In a camera drive with a peak torque of 0.15 N m, this part carries the magnet ring round a 32 mm stator and passes its torque to the shaft; each drone has two such drives, which makes 300 a year. Heights count from the back of the drive: the fixed flange, 38 mm across, ends at 5 mm, the ring is 35.75 mm outside, 32.6 mm inside and lies from 6.5 to 12.5 mm, and the windings reach 13.7 mm. The shaft has a disc of 25.5 mm from 14.1 to 15.4 mm and of 23.5 mm from there to 16.7 mm, where the next link's 26 mm flange lies on it, and a 2 mm pin on that link runs alongside, 20.5 mm from the axis, outdoors in dust and light rain.

A cup turned from 6061-T6 bar holds the ring true to the shaft, which the 0.3 mm air gap to a 32 mm stator needs. It is anodised.

The outside is 38 mm, so the pin passes with 0.5 mm to spare. The skirt is 1.1 mm thick and ends 0.4 mm above the fixed flange, a narrow gap for dust and drops. Inside, the ring slides into a 35.8 mm seat up to a shoulder at 12.5 mm, which sets its height over the stator. The roof begins at 14.1 mm, 0.4 mm clear of the windings.

The roof is 2.6 mm thick, and its bore is stepped like the shaft's disc, 25.6 and 23.55 mm. The bell therefore sits on the disc's step, and the next link's flange overlaps it from above, so it can't leave even if the glue fails. The glue has little to do: 0.15 N m at 12.8 mm radius is 12 N over about 100 mm².

CAD program (FreeCAD, mm):

```python
"""Large bell."""

import FreeCAD as App
import Part
from FreeCAD import Vector

BOND = 0.1
LARGE = 38
BEARING_W = 5
FLANGE_T = 5
RECESS_H = 2.7
BEARING_GAP = 1
BEARING_Z = (RECESS_H, RECESS_H + BEARING_W + BEARING_GAP)
TUBE_TOP = BEARING_Z[1] + BEARING_W
STATOR_Z = 6.5
STACK = 6
BELL_WALL = 1.1
BELL_GAP = 0.4
BELL_T = 2.6
DRIVE_L = TUBE_TOP + BELL_GAP + BELL_T
SHAFT_DISC = 25.5
SHAFT_STEP = 23.5


def turned(outline):
    """Revolves (diameter, z) corners about z."""
    points = [Vector(d / 2, 0, z) for d, z in outline]
    section = Part.Face(Part.makePolygon(points + points[:1]))
    return section.revolve(Vector(0, 0, 0), Vector(0, 0, 1), 360)


d = LARGE

rim, seat, roof = FLANGE_T + BELL_GAP, d - 2 * BELL_WALL, DRIVE_L - BELL_T
wide, narrow, step = SHAFT_DISC + BOND, SHAFT_STEP + BOND / 2, DRIVE_L - BELL_T / 2
result = turned([(seat + 0.6, rim), (d, rim), (d, DRIVE_L - 0.8), (d - 1.6, DRIVE_L), (narrow, DRIVE_L), (narrow, step + 0.3), (narrow + 0.6, step), (wide, step), (wide, roof),
                 (seat - 1.2, roof), (seat - 1.2, STATOR_Z + STACK), (seat, STATOR_Z + STACK), (seat, rim + 0.3)])

Part.show(result)
```
